- End of a robot arm: carries the tool and houses a circuit board.
- Datum: tool face, z = 0; z points into the arm.
- Tool face to ISO 9409-1-50-4-M6: 63 mm rim, 31.5 mm H7 recess, four M6 on a 50 mm circle at 45°, 6 mm dowel at 0°.
- Arm side: a 75 mm ring seats at z = 28.5, with a 54 mm spigot 1.5 mm long. Ten M2.5 screws on a 62 mm circle, every 30° from 15° except 165° and 345°.
- Board 52 mm across, underside at z = 17.5, on 3 mm spacers; three M2 screws on a 44 mm circle at 0°, 120° and 240°. 
- Radial M8 × 0.5 socket, 11 mm seat, at z = 21.5.
- Payload 5 kg, 100 mm out; torque up to 48 N m.
- 2,000 a year.

Tool threads and board room compete for the same depth. The M6 holes are 11.5 mm deep, with 2 mm beyond the thread, and lie under a ledge at z = 14.5, so 3 mm of metal keeps the board's room closed. The ledge carries the board's spacers. Inside 38 mm the floor lies at z = 12.5, which still leaves 8.5 mm behind the tool recess.

The room is 54 mm wide and also takes the ring's spigot. Its 10.5 mm wall holds the M2.5 threads. The socket goes at 165°, where the ring has no screw, and gets a flat seat sunk 1 mm into the round side.

The body is 75 mm across, stepping down to the 63 mm rim over the first 6 mm. It is turned outside from 6061-T6, both recesses are milled, and it is anodised because tools are changed on this face.

CAD program (FreeCAD, mm):

```python
"""Tool flange. Here z = 0 is the arm coupling's seat, on the far side of the 7 mm ring; the tool face, the brief's datum, lies at z = -35.5. z points into the arm in both."""

import math
import FreeCAD as App
import Part
from FreeCAD import Vector

TOOL_OFFSET = 94  # J5 to the tool face
PITCH = {2: 0.4, 2.5: 0.45, 6: 1}
LEAD = 0.4  # lead-in chamfer
COUPLING_ANGLES = [a for a in range(0, 360, 30) if a % 180]  # the locating screw takes the place at 0

WRIST_NOSE_R = 37.5
WRIST_COUPLING_R = 31
WRIST_FACE_Z = -58.5
DOWEL_D = 6
TOOL_L = TOOL_OFFSET + WRIST_FACE_Z  # from the coupling's seat to the tool face
TOOL_RING_T = 7
TOOL_RING_ANGLES = [a - 15 for a in COUPLING_ANGLES]
TOOL_ROOM_R, TOOL_LEDGE_R, TOOL_FLOOR = 27, 19, 12.5
ISO_RIM_R, ISO_RIM_H, ISO_RECESS_R, ISO_RECESS_H, ISO_SCREW_R = 31.5, 6, 15.75, 4, 25
TOOL_BOARD_SCREW_R = 22
TOOL_BOARD_ANGLES = (0, 120, 240)
TOOL_LEDGE_H = 2
TOOL_SOCKET_M, TOOL_SOCKET_Z, TOOL_SOCKET_ANGLE = 8, -14, 165

UP, DOWN = Vector(0, 0, 1), Vector(0, 0, -1)


def polar(r, angles, z):
    return [Vector(r * math.cos(math.radians(a)), r * math.sin(math.radians(a)), z) for a in angles]


def tapped(points, direction, m, depth):
    """Blind tapped holes: the thread at its full size, then the end of the core hole."""
    pitch = PITCH[m]
    holes = []
    for p in points:
        thread = Part.makeCylinder(m / 2, depth, p, direction)
        core = Part.makeCylinder((m - pitch) / 2, 2 * pitch, p + direction * depth, direction)
        holes.append(thread.fuse(core))
    return holes


def broken(points):
    """An outline of (r, z), with a chamfer in the place of each corner that has a third size."""
    out = []
    for before, p, after in zip(points[-1:] + points[:-1], points, points[1:] + points[:1]):
        for q in (before, after) if len(p) == 3 else (p,):
            share = p[2] / math.hypot(q[0] - p[0], q[1] - p[1]) if len(p) == 3 else 0
            out.append((p[0] + (q[0] - p[0]) * share, p[1] + (q[1] - p[1]) * share))
    return out


def section(points):
    """Half the section of a round piece, to be revolved about z."""
    corners = [Vector(r, 0, z) for r, z in broken(points)]
    return Part.Face(Part.makePolygon(corners + corners[:1]))


TOOL_FLOOR_Z = TOOL_FLOOR - TOOL_L
TOOL_LEDGE_Z = TOOL_FLOOR_Z + TOOL_LEDGE_H
TOOL_FLANGE_PROFILE = [(0, ISO_RECESS_H - TOOL_L), (ISO_RECESS_R, ISO_RECESS_H - TOOL_L), (ISO_RECESS_R, -TOOL_L, LEAD), (ISO_RIM_R, -TOOL_L, 0.6), (ISO_RIM_R, ISO_RIM_H - TOOL_L),
                       (WRIST_NOSE_R, ISO_RIM_H - TOOL_L, 1), (WRIST_NOSE_R, -TOOL_RING_T, 0.3), (TOOL_ROOM_R, -TOOL_RING_T, LEAD), (TOOL_ROOM_R, TOOL_LEDGE_Z),
                       (TOOL_LEDGE_R, TOOL_LEDGE_Z), (TOOL_LEDGE_R, TOOL_FLOOR_Z), (0, TOOL_FLOOR_Z)]

part = section(TOOL_FLANGE_PROFILE).revolve(Vector(0, 0, 0), UP, 360)

# Tool screws and dowel
cutters = tapped(polar(ISO_SCREW_R, (45, 135, 225, 315), -TOOL_L), UP, 6, 9.5)
cutters.append(Part.makeCylinder(DOWEL_D / 2, 6, Vector(ISO_SCREW_R, 0, -TOOL_L), UP))

# Ring screws and board screws
cutters += tapped(polar(WRIST_COUPLING_R, TOOL_RING_ANGLES, -TOOL_RING_T), DOWN, 2.5, 7)
cutters += tapped(polar(TOOL_BOARD_SCREW_R, TOOL_BOARD_ANGLES, TOOL_LEDGE_Z), DOWN, 2, 4.2)

# Tool socket: a flat seat 1 mm deep, and the thread through the wall
outward = polar(1, [TOOL_SOCKET_ANGLE], 0)[0]
TOOL_SOCKET_SEAT = polar(WRIST_NOSE_R - 1, [TOOL_SOCKET_ANGLE], TOOL_SOCKET_Z)[0]
cutters.append(Part.makeCylinder(11 / 2, 2, TOOL_SOCKET_SEAT, outward))
cutters.append(Part.makeCylinder(TOOL_SOCKET_M / 2, 10, TOOL_SOCKET_SEAT, outward * -1))

result = part.cut(cutters)
Part.show(result)
```
